- This piece closes the gear room at the back of a robot's elbow and carries three servo motors.
- Datum: the central shaft's axis and the housing's rear face.
- Room outline: radius 100, with a 38 mm lobe round each motor axis.
- Motors: 98 mm out at 47°, −47° and 133°. Each is 130 mm square, about 13 kg, with a 110 mm pilot 4 mm long and M8 screws on a 145 mm circle. Pinions up to 58 mm across must pass.
- Housing threads, M10: (0, 119), (128, 0), (−112, 0), (−4, −130), (−72, −98), (−112, −60). Dowels, 8 mm: (−108, −104), (137, 50).
- The shaft's end bearing, 28 × 8 mm, sits 1 to 9 mm behind the housing's face and must float.
- An idler pin with a 12 mm shank stands 49 mm out at −47°.
- On the plate's rear: a terminal box, 84 × 100 mm, on two M6 screws at (−80, −62) and (−24, −62), and an M5 earth screw at (−41, −130).
- Grease inside; runs warm. 120 a year.

All the gear centres depend on this plate, so its seats should be cut in few set-ups. It is milled from 6061-T6 plate in two. A casting would need the same milling and a pattern as well.

The plate is 281 × 284 mm, which just covers the motor flanges. It is 25 mm thick, so that M8 threads 18 mm deep stay blind.

Each motor has a 110 mm seat 5 mm deep, then a 68 mm hole that lets its pinion through. The bearing's seat is 28.02 mm wide and 10.5 mm deep, which gives 1.5 mm of float.

Warm aluminium loosens a press fit. So behind the idler's 12 mm hole there is a countersunk hole for an M5 screw that draws the pin down.

One dowel has a round hole and the other a slot, so the two don't fight. An O-ring groove follows the room's outline 3.5 mm outside it. Threads for a terminal box and an earth screw complete the rear face.

The part in build123d (millimetres):

```python
"""Gear cover.

The central shaft, here called the twist rod, runs along y at x = 0, z = 250. The housing's rear face
is y = -235, and the motors stand on y = -210. The brief's places are (x, z - 250).
"""

from math import cos, hypot, radians, sin, sqrt
from typing import NamedTuple
from build123d import *

ELBOW_OFFSET = 250
X, Y, Z = Vector(1, 0, 0), Vector(0, 1, 0), Vector(0, 0, 1)
HERE = Location()
PITCH = {3: 0.5, 4: 0.7, 5: 0.8, 6: 1, 8: 1.25, 10: 1.5, 12: 1.75, 16: 2, 20: 2.5, 24: 3}
CLEAR = {3: 3.4, 4: 4.5, 5: 5.5, 6: 6.6, 8: 9, 10: 11, 12: 13.5, 16: 17.5, 20: 22}
COUNTERBORE = {3: 6.5, 4: 8, 5: 10, 6: 11, 8: 15, 10: 18, 12: 20}
SINK = 11.4  # countersink for ISO 10642 M5
POINT = 0.3  # a 118 degree drill's point, in diameters
LEAD_IN = 0.5
SLOT_PLAY = (0.02, 2)  # of a dowel in its slot: across, along
CUT = Mode.SUBTRACT


def frame(origin, z, x=None):
    return Plane(origin, x_dir=x, z_dir=z).location


def spot(place, *point):
    return (place * Pos(*point)).position


def way(place, direction=Z):
    return spot(place, *direction) - place.position


def circle(d, angles):
    return [(d / 2 * cos(radians(a)), d / 2 * sin(radians(a))) for a in angles]


def evenly(count, first=0):
    return [first + 360 * k / count for k in range(count)]


def on(place, spots, z=0):
    """The points of a pattern, at height z of a part that stands at place."""
    return [spot(place, u, v, z) for u, v in spots]


def on_y(y, spots):
    return [Vector(x, y, z) for x, z in spots]


def plane_y(y):
    return Plane.XZ.offset(-y)


def anticlockwise(points):
    area = sum(a[0] * b[1] - a[1] * b[0] for a, b in zip(points, [*points[1:], points[0]]))
    return list(points) if area > 0 else list(points)[::-1]


def outline(points, plane=Plane.XY):
    """A closed sketch; a third number rounds that corner."""
    with BuildSketch(plane) as sketch:
        Polygon(*[p[:2] for p in anticlockwise(points)], align=None)
        for p in points:
            if len(p) > 2:
                fillet(sketch.vertices().sort_by_distance((*p[:2], 0))[0], p[2])
    return sketch.sketch


def oblong(u0, u1, v0, v1, radius=0):
    return [(u, v, radius) if radius else (u, v) for u, v in ((u0, v0), (u1, v0), (u1, v1), (u0, v1))]


def stepped(start, *steps):
    """The side of a turned piece from height start: steps of (diameter, up to height)."""
    points = []
    for d, end in steps:
        points += [(d / 2, start), (d / 2, end)]
        start = end
    return points


def turn(section, place=HERE, mode=Mode.ADD):
    revolve(outline(section, Plane(place * Plane.XZ.location)), Axis(place.position, way(place)), mode=mode)


class Holes(NamedTuple):
    """Holes that enter at points; out points away from the metal."""
    name: str
    points: list
    out: Vector
    d: float
    depth: float
    through: bool = False
    pitch: float = 0
    reamed: bool = False
    sunk: tuple = ()  # counterbore: diameter, depth
    countersink: float = 0

    @property
    def drill(self):
        if self.d > 13 and self.pitch + self.reamed:
            return round(2 * (self.d - self.pitch - 0.5 * self.reamed)) / 2
        return round(self.d - self.pitch - 0.2 * self.reamed, 1)

    @property
    def drilled(self):
        """How deep the drill's full diameter goes."""
        return self.depth if self.through else self.depth + 3 * self.pitch

    def section(self):
        side = [(self.sunk[0] / 2, 0), (self.sunk[0] / 2, -self.sunk[1]), (self.d / 2, -self.sunk[1])] if self.sunk else [(self.d / 2, 0)]
        if self.countersink:
            side = [(self.countersink / 2, 0), (self.d / 2, (self.d - self.countersink) / 2)]
        side.append((self.d / 2, -self.depth))
        if self.drilled > self.depth:
            side += [(self.drill / 2, -self.depth), (self.drill / 2, -self.drilled)]
        return [(0, 0), *side, (0, -self.drilled - POINT * self.drill * (not self.through))]


class Bore(NamedTuple):
    """A stepped seat with a lead-in: steps of (diameter, depth from the mouth)."""
    name: str
    points: list
    out: Vector
    steps: list
    lead: float = LEAD_IN

    def section(self):
        side = stepped(0, *[(d, -depth) for d, depth in self.steps])
        mouth = [(side[0][0] + self.lead, 0), (side[0][0], -self.lead)] if self.lead else side[:1]
        return [(0, 0), *mouth, *side[1:], (0, side[-1][1])]


class Slot(NamedTuple):
    """For a dowel that only clocks its piece: close across, and free toward the register or dowel that locates it.."""
    name: str
    point: Vector
    out: Vector
    toward: Vector
    dowel: float
    depth: float

    @property
    def width(self):
        return self.dowel + SLOT_PLAY[0]

    def sketch(self):
        with BuildSketch(Plane(frame(self.point, self.out, self.toward - self.point))) as sketch:
            SlotOverall(self.dowel + SLOT_PLAY[1], self.width)
        return sketch.sketch


def tapped(name, points, out, size, depth, through=False, pitch=0):
    return Holes(name, points, out, size, depth, through, pitch or PITCH[size])


def passing(name, points, out, size, depth, sunk=0):
    return Holes(name, points, out, CLEAR[size], depth, True, sunk=(COUNTERBORE[size], sunk) if sunk else ())


def reamed(name, points, out, d, depth, through=False):
    return Holes(name, points, out, d, depth, through, reamed=True)


def machine(cuts):
    """Takes holes and seats out of the piece that is being built."""
    cutters = []
    for cut in cuts:
        if isinstance(cut, Slot):
            cutters.append(extrude(cut.sketch(), -cut.depth, mode=Mode.PRIVATE))
            continue
        with BuildPart() as cutter:
            turn(cut.section())
        cutters += [frame(p, cut.out) * cutter.part for p in cut.points]
    if cutters:
        add(cutters, mode=CUT)


class Key(NamedTuple):
    """DIN 6885 A key on a shaft along z, on its +x side."""
    shaft: float
    width: float
    height: float
    depth: float
    length: float

    @property
    def floor(self):
        return self.shaft / 2 - self.depth

    @property
    def top(self):
        return self.floor + self.height + 0.3


class ORing(NamedTuple):
    """An O-ring in a flat face that looks along +z, or round a spigot of diameter d."""
    d: float
    z: float
    on_spigot: bool = False
    cord: float = 2

    @property
    def depth(self):
        return 0.8 * self.cord

    @property
    def width(self):
        return 1.25 * self.cord

    @property
    def middle(self):
        """Radius and height of the cord's middle."""
        return ((self.d - self.depth) / 2, self.z) if self.on_spigot else (self.d / 2, self.z - self.depth / 2)

    @property
    def groove(self):
        (r, z), across, along = self.middle, *((self.depth + 0.2, self.width) if self.on_spigot else (self.width, self.depth + 0.2))
        r, z = (r + 0.1, z) if self.on_spigot else (r, z + 0.1)
        return oblong(r - across / 2, r + across / 2, z - along / 2, z + along / 2)

    @property
    def side(self):
        """The groove, as part of a spigot's rising side."""
        low, high = self.z - self.width / 2, self.z + self.width / 2
        return [(self.d / 2, low), (self.d / 2 - self.depth, low), (self.d / 2 - self.depth, high), (self.d / 2, high)]


FLAT_RING = ORing(0, 0)  # cord and groove of the O-rings that follow a gear room's outline


def cord_groove(room, land):
    """Sinks a groove, whose middle lies so far outside a room's outline, into the face that the room is drawn on."""
    extrude(room(land + FLAT_RING.width / 2) - room(land - FLAT_RING.width / 2), -FLAT_RING.depth, mode=CUT)


class Bearing(NamedTuple):
    name: str
    bore: float
    d: float
    width: float

    @property
    def race(self):
        return self.bore + 0.32 * (self.d - self.bore)


class Motor(NamedTuple):
    """The shaft points along +z from the flange's face; lengths are measured back from that face."""
    name: str
    side: float
    notch: float
    pilot: float
    circle: float
    screw: int
    flange: float
    frame_end: float
    shield_end: float
    cap_end: float
    stator: float
    rotor: float
    stack: tuple  # the laminations and the magnets run from, to
    winding: float  # height of the end windings
    boss: float  # the rear bearing's boss reaches so far in under them
    core: float
    reach: float
    key: Key
    brake_key: Key
    front: Bearing
    rear: Bearing
    seal: float
    tie: int
    tie_circle: float
    brake: float
    brake_length: float
    room: float
    cap: float
    lead: float  # hole for the four cores to the stator
    lead_circle: float
    plug: float
    cable: float
    spring: tuple  # preload spring: outside, bore, thickness

    @property
    def swing(self):
        return round(self.side * sqrt(2))

    @property
    def mounts(self):
        return circle(self.circle, evenly(4, 45))

    @property
    def ties(self):
        return circle(self.tie_circle, evenly(4, 27))

    @property
    def front_at(self):
        return -FRONT_WEB - self.front.width

    @property
    def rear_at(self):
        return self.boss - self.frame_end + 2 - self.rear.width

    @property
    def brake_at(self):
        return self.rear_at - 6

    @property
    def encoder_at(self):
        return self.brake_at - self.brake_length

    @property
    def brake_spots(self):
        return circle(self.brake - 12, evenly(3, 60))

    @property
    def brake_pin(self):
        return circle(self.brake - 12, [120])

    @property
    def cap_spots(self):
        return circle(self.cap + 9, evenly(4, 45))

    @property
    def plug_at(self):
        return -self.plug

    @property
    def plug_spots(self):
        return [(s * PLUG_SCREWS[0], self.plug_at + s * PLUG_SCREWS[1]) for s in (-1, 1)]

    @property
    def key_at(self):
        return (self.reach + SHOULDER) / 2

    @property
    def brake_key_at(self):
        return self.brake_at - 11

    @property
    def o_ring(self):
        return ORing(int(self.pilot) + 8, 0)

    @property
    def socket(self):
        """Where the encoder's socket stands on the cap; its plug's cable leaves along x."""
        return frame((self.cap / 2, 0, 22 - self.cap_end), X, -Z) if self is MAIN else frame((34, 0, -self.cap_end), -Z, -X)


SPIGOT = 4
FRONT_WEB = 12
SHOULDER = 5
PLUG_SCREWS = (16, 15)
FLOAT = 0.02
MAIN = Motor("Main", 180, 58, 114.3, 200, 12, 20, 160, 215, 264, 166, 122, (36, 144), 10, 8, 42, 55, Key(28, 8, 7, 4, 40), Key(30, 8, 7, 4, 18),
             Bearing("6207", 35, 72, 17), Bearing("6206", 30, 62, 16), 50, 8, 180, 136, 38, 144, 148, 13, 151, 190, 14, (61.5, 40.5, 0.7))
SMALL = Motor("Wrist", 130, 42, 110, 145, 8, 14, 120, 178, 218, 114, 74, (32, 102), 12, 0, 36, 48, Key(22, 6, 6, 3.5, 32), Key(20, 6, 6, 3.5, 16),
              Bearing("6206", 30, 62, 16), Bearing("6204", 20, 47, 14), 47, 6, 129, 90, 30, 98, 100, 8, 102, 158, 9, (46.5, 30.5, 0.6))
EARTH = 5


def earth_thread(at):
    return tapped("earth thread", [at.position], way(at), EARTH, 8)


def box_spots(box):
    return [(-box[3], 0), (box[3], 0)]


BOX_FACES = (-350, -235)
COVER_THICK = 25
WRIST_MODULE, SLOW_TEETH, EVEN_TEETH, MOTOR_ANGLE = 2, (27, 71), (24, 25, 24), 47  # the twist drive has an idler, so that its gears stay small
COVER_FACE = BOX_FACES[1] + COVER_THICK
MOTOR_SPOTS = circle(WRIST_MODULE * sum(SLOW_TEETH), (180 - MOTOR_ANGLE, MOTOR_ANGLE, -MOTOR_ANGLE))
MOTOR_4, MOTOR_5, MOTOR_6 = (frame((x, COVER_FACE, ELBOW_OFFSET + z), -Y, side) for (x, z), side in zip(MOTOR_SPOTS, (Z, X, X)))
DRIVE_AXIS = frame((0, COVER_FACE, ELBOW_OFFSET), -Y, X)  # heights along it are those along the wrist motors
ROOM_RADIUS = 100
COVER_SPOTS = [(0, 369), (128, 250), (-112, 250), (-4, 120), (-72, 152), (-112, 190)]
COVER_PINS = [(-108, 146), (137, 300)]
COVER_DOWELS = on_y(BOX_FACES[1], COVER_PINS)
LOBE, COVER_LAND = 38, 3.5


def drive_room(grown=0):
    """Room for three wheels, their pinions and the idler."""
    with BuildSketch(Plane(DRIVE_AXIS).offset(COVER_THICK)) as sketch:
        Circle(ROOM_RADIUS + grown)
        with Locations(*MOTOR_SPOTS):
            Circle(LOBE + grown)
        fillet(sketch.vertices().filter_by(lambda v: abs(hypot(v.X, v.Y) - ROOM_RADIUS - grown) < 0.01 and abs(v.Y) > 0.01), 10 - grown)
    return sketch.sketch


ROD_BEARING, COVER_EDGES = Bearing("6001", 12, 28, 8), (-133, 148, 104, 388)
ROD_BEARING_AT, ROD_FLOAT = COVER_THICK - ROD_BEARING.width - 1, 1.5  # the twist rod's floating end: the outer ring slides in the cover, which has so much room behind it
IDLER_SHANK, IDLER_HOLE, IDLER_SCREW = 12, 14, 5  # a screw from behind draws each idler pin's collar down, since warm aluminium lets go of the press fit
IDLER_SPOT = circle(WRIST_MODULE * sum(EVEN_TEETH[1:]), [-MOTOR_ANGLE])
COVER_IDLER_SCREW = DRIVE_AXIS * frame((*IDLER_SPOT[0], SPIGOT + 1), -Z)
ELBOW_BOX_AT, ELBOW_BOX = frame((-52, COVER_FACE, 188), Y, X), (84, 100, 80, 28)
ELBOW_EARTH = frame((-41, COVER_FACE, 120), Y, X)
COVER_CUTS = [
    Bore("motor seats", [m.position for m in (MOTOR_4, MOTOR_5, MOTOR_6)], Y, [(SMALL.pilot, SPIGOT + 1), (2 * LOBE - 8, COVER_THICK)]),
    tapped("motor threads", [p for m in (MOTOR_4, MOTOR_5, MOTOR_6) for p in on(m, SMALL.mounts)], Y, SMALL.screw, 18),
    passing("screw holes", on_y(COVER_FACE, COVER_SPOTS), Y, 10, COVER_THICK, 11),
    tapped("terminal box threads", on(ELBOW_BOX_AT, box_spots(ELBOW_BOX)), Y, 6, 13),
    Bore("bearing seat", [Vector(0, BOX_FACES[1], ELBOW_OFFSET)], -Y, [(ROD_BEARING.d + FLOAT, COVER_THICK - ROD_BEARING_AT + ROD_FLOAT), (ROD_BEARING.d - 6, 17)]),
    reamed("idler hole", on(DRIVE_AXIS, IDLER_SPOT, COVER_THICK), -Y, IDLER_SHANK, IDLER_HOLE),
    Holes("idler screw hole", [COVER_IDLER_SCREW.position], Y, CLEAR[IDLER_SCREW], COVER_THICK - SPIGOT - 1 - IDLER_HOLE, True, countersink=SINK),
    reamed("dowel hole", COVER_DOWELS[1:], -Y, 8, 11), Slot("dowel slot", COVER_DOWELS[0], -Y, COVER_DOWELS[1], 8, 11),
    earth_thread(ELBOW_EARTH),
]


def cover_plan():
    return outline(oblong(*COVER_EDGES, 16), plane_y(COVER_FACE))


with BuildPart() as part:
    extrude(cover_plan(), COVER_THICK)
    cord_groove(drive_room, COVER_LAND)
    machine(COVER_CUTS)

result = part.part
```
